- The round seat on which a chain sprocket slips when a hammer arm is blocked.
- It sits on a shaft 18 mm in diameter with two flats 13 mm apart, and must turn with it.
- Sprocket: bore 24 H8, 5.3 mm wide. A friction ring 2 mm thick, bore 24.2, lies on each side.
- Steel plates press on the rings from outside with 3,400 N. They stand 9.3 mm apart when the rings are new, and must be able to follow as the rings wear.
- At slip, 35 N m, the chain pulls the sprocket sideways with 1.28 kN.
- No oil or grease: it would reach the friction rings.
- One a year.

Without this piece the sprocket's bore would ride on the corners of the shaft's flats. The bush turns that shape into a full round.

Steel has to slide on it dry, for short slips only, so it is phosphor bronze. The pressure is modest: 1,280 N over 23.9 × 5.3 mm is 10 MPa.

It is turned to 23.9 mm, 0.1 under the sprocket's bore. The hole has the shaft's own section with 0.15 mm of play, so the flats carry the bush round and the slip stays on its outside. The wall is 2.9 mm at its thinnest.

The length of 8.3 mm matters most. It is 1 mm less than the gap between the plates, so the springs press on the rings and not on the bush until 1 mm has worn away.

CAD program (FreeCAD, mm):

```python
"""Clutch bush."""

import FreeCAD as App
import Part
from FreeCAD import Vector

SPACER_EDGE = 0.3
FLATS_D, FLATS_AF, FLATS_PLAY = 18, 13, 0.15
CLUTCH_BUSH_D = 23.9
CLUTCH_BUSH_L = 8.3


def flats_hole(height):
    width = FLATS_AF + FLATS_PLAY
    hole = Part.makeCylinder((FLATS_D + FLATS_PLAY) / 2, height)
    flats = Part.makeBox(width, 2 * FLATS_D, height, Vector(-width / 2, -FLATS_D, 0))
    return hole.common(flats)


bush = Part.makeCylinder(CLUTCH_BUSH_D / 2, CLUTCH_BUSH_L)
rims = [e for e in bush.Edges if isinstance(e.Curve, Part.Circle)]
bush = bush.makeChamfer(SPACER_EDGE, rims)
bush = bush.cut(flats_hole(CLUTCH_BUSH_L))

result = bush
Part.show(result)
```
